At the tip of a spraying drone's arm this part joins motor, controller, lamp and spray stalk to a 40 mm tube; 1,600 are needed a year, for wet chemicals, 255 N of lift and 10 N·m of motor torque. From the motor's axis (outward positive) and the tube's axis, in mm: the tube ends at −50, and two blunt M4 screws at −59 enter its sides; a clamp 31 wide presses on its top from −104 to −68, with M4 screws at −98 and −74, ±27 across; the motor stands 25 above, on M4 screws from below at (±12, ±27), and its three leads with 9 wide lugs come down at −25.5, 11 apart; a 38.8 round controller, which must shed heat, lies from −48 to 29, with M3 threads in its sides at −12 and 26, 6 below the axis; the stalk's M4 screws enter 30 below, at −38 and −16, ±17; the lamp closes the end at 38, with a 39 bore O-ring and M3 screws at (17, −20) and (−17, 20).

A long bore, cooling fins and a flat top all run the same way, so one extruded 6061 profile gives most of the shape, and 1,600 pieces a year pay for its die. It is sawn to 143 mm and machined.

The 39.2 mm bore fits the controller closely, and heat paste fills the 0.2 mm left round it, so its heat passes into three fins under it. From the inner end the bore is opened to 40.2 mm over 55 mm for the tube, and the step stops the tube at −50.

The platform is 6 mm thick and 62 mm wide. It overhangs the 45 mm body, so the motor's screws go in from below beside the flanks. Two 9 mm ribs give the stalk's screws their thread.

A window in the top lets the clamp reach the tube, and a 15.5 × 31 mm slot passes the leads with their lugs on. Under the tube, where no heat arises, fins and ribs are cut away. Between clamp and motor the platform's edges go too.

The model, in FreeCAD:

```python
"""Motor mount. A finned profile: the tube is clamped in one end, the controller lies in the middle, the lamp shuts the other end."""

import math

import FreeCAD as App
import Part
from FreeCAD import Vector

UP = Vector(0, 0, 1)
DOWN = Vector(0, 0, -1)
SIDES = (1, -1)
PITCH = {3: 0.5, 4: 0.7, 5: 0.8, 6: 1.0, 8: 1.25, 10: 1.5}
CLEAR = {3: 3.4, 4: 4.5, 5: 5.5, 6: 6.6}
LEAD_IN = 0.5


def both_sides(half):
    """The corners of an outline from those of its right half."""
    return [*half, *[(-c[0], *c[1:]) for c in reversed(half) if c[0]]]


TUBE_END = 50  # from the motor's axis
MOUNT_X = (-105, 38)  # from, to
MOUNT_HALF = 22.5
MOUNT_BORE = 39.2
MOUNT_SEAT = 40.2  # bored for the tube
PLATFORM_Z = 25  # under the motor
PLATFORM_HALF = 31
PLATFORM_T = 6
WAIST_X = (-66, -19)  # between clamp and motor the platform's edges are cut away
RIB_Z = -30  # underside of the screw ribs; the fins end 1 mm higher
RIB_Y = 17
BELLY = (-48, -22.5, -17, 14)  # under the tube, fins and ribs are cut away: up to x, z in the middle, z at the sides, and from y
MOUNT_CORNER = 5.2  # of these cuts
CLAMP_X = (-104, -68)
CLAMP_HALF = 15.5
CLAMP_SCREW_X = (-98, -74)
SCREW_Y = 27
MOTOR_SCREW_X = 12
LEAD_SLOT = (-31, -15.5, 15.5, 3.2)  # in the mount, wide enough for their lugs: from, to, half width, corner
LOCATING_X = -59  # two blunt screws that clock the mount on its tube
CONTROLLER_SCREWS = [(-12, -6), (26, -6)]  # x, z, in both flanks
STALK_X = -27
STALK_SCREWS = [(x, side * RIB_Y) for x in (-11, 11) for side in SIDES]
LAMP_SCREWS = [(17, -20), (-17, 20)]
MOTOR_SCREWS = [(x * MOTOR_SCREW_X, y * SCREW_Y) for x in SIDES for y in SIDES]
CLAMP_SCREWS = [(x, y * SCREW_Y) for x in CLAMP_SCREW_X for y in SIDES]

# Holes: at, along, diameter, depth, depth of the thread (0 for a plain hole)
MOUNT_TOP_HOLES = [(Vector(*p, PLATFORM_Z), DOWN, CLEAR[4], PLATFORM_T + 0.5, 0) for p in MOTOR_SCREWS] + [
    (Vector(*p, PLATFORM_Z), DOWN, 4, PLATFORM_T + 2, PLATFORM_T + 1.5)
    for p in CLAMP_SCREWS
]
MOUNT_STALK_HOLES = [(Vector(STALK_X + x, y, RIB_Z), UP, 4, 12, 9.5) for x, y in STALK_SCREWS]
MOUNT_LAMP_HOLES = [(Vector(MOUNT_X[1], y, z), Vector(-1, 0, 0), 3, 10, 8) for y, z in LAMP_SCREWS]
MOUNT_PILOTS = [(Vector(LOCATING_X, side * MOUNT_HALF, 0), Vector(0, -side, 0), 4, 5.5, 4) for side in SIDES]
MOUNT_FLANK_HOLES = [(Vector(x, side * MOUNT_HALF, z), Vector(0, -side, 0), CLEAR[3], 5.5, 0) for x, z in CONTROLLER_SCREWS for side in SIDES]


def outline(corners, origin, u, v):
    """A face through corners (u, v), or (u, v, radius) where one is rounded."""
    points, edges, ends = [origin + u * c[0] + v * c[1] for c in corners], [], []
    for k, corner in enumerate(corners):
        at, radius = points[k], corner[2] if len(corner) > 2 else 0
        if not radius:
            ends.append((at, None, at))
            continue
        back = (points[k - 1] - at).normalize()
        on = (points[(k + 1) % len(points)] - at).normalize()
        half = back.getAngle(on) / 2
        reach = radius / math.tan(half)
        middle = at + (back + on).normalize() * (radius / math.sin(half) - radius)
        ends.append((at + back * reach, middle, at + on * reach))
    for (_, _, last), (start, middle, end) in zip(ends[-1:] + ends, ends):
        if (start - last).Length > 1e-6:
            edges.append(Part.makeLine(last, start))
        if middle is not None:
            edges.append(Part.Arc(start, middle, end).toShape())
    return Part.Face(Part.Wire(edges))


def block(xs, ys, zs, radius=0):
    """A block between limits, with rounded upright edges."""
    (x0, x1), (y0, y1), (z0, z1) = sorted(xs), sorted(ys), sorted(zs)
    corners = [(x0, y0, radius), (x1, y0, radius), (x1, y1, radius), (x0, y1, radius)]
    face = outline(corners, Vector(0, 0, z0), Vector(1, 0, 0), Vector(0, 1, 0))
    return face.extrude(Vector(0, 0, z1 - z0))


def drill(shape, holes):
    """Plain holes, and tapped ones with the core hole that runs on under the thread."""
    for at, along, d, depth, tap in holes:
        if tap:
            shape = shape.cut(Part.makeCylinder(d / 2, tap, at, along))
            d -= PITCH[d]
        shape = shape.cut(Part.makeCylinder(d / 2, depth, at, along))
    return shape


FIN_ROOT = -MOUNT_HALF + 0.5
MOUNT_SECTION = both_sides([
    (1, RIB_Z + 1, 0.5), (1.3, FIN_ROOT - 0.5, 1), (5.8, FIN_ROOT, 1), (6.1, RIB_Z + 1, 0.5), (8.1, RIB_Z + 1, 0.5), (8.4, FIN_ROOT + 1.5, 1),
    (RIB_Y - 4.5, FIN_ROOT + 3, 1), (RIB_Y - 4.5, RIB_Z, 1), (RIB_Y + 4.5, RIB_Z, 1), (RIB_Y + 4.5, -12, 3), (MOUNT_HALF, -8, 3),
    (MOUNT_HALF, PLATFORM_Z - PLATFORM_T, 0.5), (PLATFORM_HALF, PLATFORM_Z - PLATFORM_T, 0.5), (PLATFORM_HALF, PLATFORM_Z, 1),
])
CLAMP_OPENING = (CLAMP_X[1] + 2, CLAMP_HALF + 0.5, 10, 3.2)

(end, half, floor, corner), (belly, keel, bilge, flat) = CLAMP_OPENING, BELLY
section = outline(MOUNT_SECTION, Vector(MOUNT_X[0], 0, 0), Vector(0, 1, 0), Vector(0, 0, 1))
mount = section.extrude(Vector(MOUNT_X[1] - MOUNT_X[0], 0, 0))

tube_start, along_x = Vector(MOUNT_X[0], 0, 0), Vector(1, 0, 0)
cuts = [
    Part.makeCylinder(MOUNT_BORE / 2, MOUNT_X[1] - MOUNT_X[0], tube_start, along_x),
    Part.makeCylinder(MOUNT_SEAT / 2, -TUBE_END - MOUNT_X[0], tube_start, along_x),
    Part.makeCone(MOUNT_SEAT / 2 + LEAD_IN, MOUNT_SEAT / 2, LEAD_IN, tube_start, along_x),
    block((MOUNT_X[0] - 10, end), (-half, half), (floor, PLATFORM_Z), corner),
    block(LEAD_SLOT[:2], (-LEAD_SLOT[2], LEAD_SLOT[2]), (0, PLATFORM_Z), LEAD_SLOT[3]),
    block((MOUNT_X[0], belly), (-MOUNT_HALF, MOUNT_HALF), (RIB_Z, keel)),
]
for side in SIDES:
    cuts.append(block(WAIST_X, (side * MOUNT_HALF, side * 2 * MOUNT_HALF), (0, PLATFORM_Z), MOUNT_CORNER))
    cuts.append(block((MOUNT_X[0] - 10, belly), (side * flat, side * 2 * MOUNT_HALF), (keel, bilge), MOUNT_CORNER))
for tool in cuts:
    mount = mount.cut(tool)
mount = drill(mount, [*MOUNT_TOP_HOLES, *MOUNT_STALK_HOLES, *MOUNT_LAMP_HOLES, *MOUNT_PILOTS, *MOUNT_FLANK_HOLES])

result = mount.removeSplitter()
Part.show(result)
```
